- Rotor shaft of a servo motor: 15 Nm peak, 2,000 rpm, 500 N sideways at 28 mm ahead of the flange face, 200 N axially either way.
- Stations run rearward from the flange face.
- Customer's end: 22 h6, plain, to -56, M6 hole in its end; a 40 mm hub seats clear of the front casting, which ends at -5.5.
- Lip seal for a 25 mm shaft, 0 to 5.
- Front bearing: 25 bore, 7 to 22, its inner ring held both ways; a 1.2 mm circlip is available.
- Rotor core: 28 H7 bore, 40 to 85.5, with a tab 4.8 wide reaching in to radius 12; a 4 mm balance ring at each end. All fitted from the rear.
- Rear bearing: 20 bore, 92 to 106, pushed forward by a spring.
- Encoder: 9 mm, 1:10 taper from 114, 10 long, one M4 screw.
- 10,000 a year.

Bending at the front bearing is 500 × 42.5/1,534 = 14 MPa, so plain C45 is strong enough and the neighbours set the diameters. The shaft is turned from bar, then its seats and taper are ground between centres. The countersinks of both end holes are therefore 60°, for in a 90° one a 60° centre would ride on the inner edge. They are 8 mm across at the M6 hole and 5 mm at the M4, where the encoder's M6 back-off screw needs the rim of the hole to push on.

A 32 mm collar from 22 to 36 is the highest point, and everything steps down from it. The front bearing goes on from one end; the core, rings and rear bearing go on from the other. The collar backs the front inner ring, and a groove at 5.7 to 7 takes the circlip ahead of it.

The seal's track is 24.9 mm, so the bearing passes over it without marking it. Plain C45, at about 200 HB, is too soft there: the lip wants 45 HRC or more, or it wears a groove and leaks. So the track is induction-hardened to that from 0 to 5 before anything is ground, then ground without feed, for a spiral left by the wheel could pump oil past the lip. The circlip's groove starts only 0.7 mm behind the hardened band, so it is turned after hardening, lest its sharp corners crack in the quench. The hub's shoulder stands at -6.5, 1 mm clear of the casting, and leaves 46 mm at full diameter.

The core's seat is ground to 28 s6, 28.035 to 28.048 mm, for a press fit, with a 5 mm keyway for the tab; the program draws it at 28.03, the bore's nominal size plus the mean interference. Ground shoulders have reliefs 2 mm wide and 0.25 deep, so the wheel can run out and the rings seat flat.

CAD program (build123d, mm):

```python
"""Shaft."""

from math import radians, tan
from build123d import *

LEAD_IN = 0.5
DRILL_POINT = 140
CENTRE_ANGLE = 60  # of the countersinks in both ends, which carry the shaft while it is ground
PITCH = {2.5: 0.45, 3: 0.5, 4: 0.7, 5: 0.8, 6: 1}
FRONT_BEARING = (25, 52, 15)
REAR_BEARING = (20, 47, 14)
JOURNAL_FIT = 0.01
FRONT_BEARING_AT = 7
REAR_BEARING_AT = 92
RETAINER_AT = FRONT_BEARING_AT + FRONT_BEARING[2]
CIRCLIP_GROOVE_D = 23.9
CIRCLIP_GROOVE_W = 1.3
STACK_AT = 40
CORE_SEAT_D, CORE_FIT = 28, 0.03  # the mean interference of H7/s6, pressed cold
KEYWAY_W = 5
KEYWAY_FLOOR = 11.5
KEYWAY_FROM = 39.5
RING_T = 4
SHAFT_D, SHAFT_OUT, SHAFT_CHAMFER = 22, 56, 1.5
SHOULDER_AT = -6.5  # a pulley or coupling seats here, clear of the shield
TRACK_D = 24.9  # the seal's track, h11: the front bearing passes over it without touching; 45 HRC or more from 0 to 5, ground without feed
END_THREAD, END_DRILL, END_SINK = 15, 20, 8
UNDERCUT_W, UNDERCUT_DEPTH, UNDERCUT_RAMP, UNDERCUT_R = 2, 0.25, 0.9, 0.6  # DIN 509 E, at each ground shoulder
COLLAR_D, TAIL_D = 32, 14
TAPER_AT, TAPER_D, TAPER_L, TAPER = 114, 9, 10, 1 / 10  # the encoder's 9 mm 1:10 taper
TAPER_THREAD, TAPER_DRILL, TAPER_SINK = 9, 12, 5
TAIL_END = TAPER_AT - UNDERCUT_W


def outline(corners, plane=Plane.XY):
    """A polygon; a corner's third value rounds it."""
    with BuildSketch() as shape:
        Polygon(*[corner[:2] for corner in corners], align=None)
        for x, y, radius in (corner for corner in corners if len(corner) == 3):
            fillet(shape.vertices().sort_by_distance((x, y, 0))[0], radius)
    face = shape.face()
    return plane * (face if face.normal_at().Z > 0 else -face)


def half_section(*corners):
    """Corners (radius, height) to revolve about Z."""
    return outline(corners, Plane.XZ)


def drilled(d, depth, core, core_depth, sink=0):
    """A tapped or reamed blind hole from z = 0 downward, ending in the drill's point."""
    point = core / 2 / tan(radians(DRILL_POINT / 2))
    mouth = [(sink / 2, 0), (d / 2, (d - sink) / 2 / tan(radians(CENTRE_ANGLE / 2)))] if sink else [(d / 2, 0)]
    with BuildPart() as cutter:
        revolve(half_section((0, 0), *mouth, (d / 2, -depth), (core / 2, -depth), (core / 2, -core_depth), (0, -core_depth - point)), Axis.Z)
    return cutter.part


def tapped(d, depth, drill_depth, sink=0):
    return drilled(d, depth, d - PITCH[d], drill_depth, sink)


def facing_front(z=0):
    """Turns a cutter or a screw over, so that it goes in from the front."""
    return Location((0, 0, z), (180, 0, 0))


SHAFT_END = TAPER_AT + TAPER_L
CORE_SEAT_AT = STACK_AT - RING_T
FRONT_JOURNAL_D, REAR_JOURNAL_D = FRONT_BEARING[0] + JOURNAL_FIT, REAR_BEARING[0] + JOURNAL_FIT


def undercut(r, shoulder, way):
    """Corners of a relief from a seat of radius r to its shoulder; way is the side on which the seat lies."""
    return [(r, shoulder + way * UNDERCUT_W), (r - UNDERCUT_DEPTH, shoulder + way * (UNDERCUT_W - UNDERCUT_RAMP)), (r - UNDERCUT_DEPTH, shoulder, UNDERCUT_R)]


end, front, collar, core, rear = SHAFT_D / 2, FRONT_JOURNAL_D / 2, COLLAR_D / 2, (CORE_SEAT_D + CORE_FIT) / 2, REAR_JOURNAL_D / 2
track, groove, rear_end = TRACK_D / 2, CIRCLIP_GROOVE_D / 2, REAR_BEARING_AT + REAR_BEARING[2]
with BuildPart() as shaft:
    revolve(half_section(
        (0, -SHAFT_OUT), (end - SHAFT_CHAMFER, -SHAFT_OUT), (end, SHAFT_CHAMFER - SHAFT_OUT), *undercut(end, SHOULDER_AT, -1),
        (track - LEAD_IN, SHOULDER_AT), (track, SHOULDER_AT + 2 * LEAD_IN),
        (track, FRONT_BEARING_AT - CIRCLIP_GROOVE_W), (groove, FRONT_BEARING_AT - CIRCLIP_GROOVE_W), (groove, FRONT_BEARING_AT), (front, FRONT_BEARING_AT),
        *undercut(front, RETAINER_AT, -1), (collar, RETAINER_AT), (collar, CORE_SEAT_AT), *undercut(core, CORE_SEAT_AT, 1)[::-1],
        (core, REAR_BEARING_AT - 2 * LEAD_IN), (core - LEAD_IN, REAR_BEARING_AT), *undercut(rear, REAR_BEARING_AT, 1)[::-1],
        (rear, rear_end), (rear - LEAD_IN, rear_end + LEAD_IN),
        (TAIL_D / 2, rear_end + LEAD_IN), (TAIL_D / 2, TAIL_END), *undercut(TAPER_D / 2, TAIL_END, 1)[::-1],
        ((TAPER_D - TAPER * TAPER_L) / 2, SHAFT_END), (0, SHAFT_END)), Axis.Z)
    with BuildSketch(Plane((0, KEYWAY_FLOOR, 0), x_dir=(0, 0, 1), z_dir=(0, 1, 0))):  # keyway, open to the rear
        with Locations(((KEYWAY_FROM + REAR_BEARING_AT) / 2, 0)):
            SlotCenterToCenter(REAR_BEARING_AT - KEYWAY_FROM, KEYWAY_W)
    extrude(amount=core, mode=Mode.SUBTRACT)
    add(facing_front(-SHAFT_OUT) * tapped(6, END_THREAD, END_DRILL, END_SINK), mode=Mode.SUBTRACT)
    add(Pos(0, 0, SHAFT_END) * tapped(4, TAPER_THREAD, TAPER_DRILL, TAPER_SINK), mode=Mode.SUBTRACT)

result = shaft.part
```
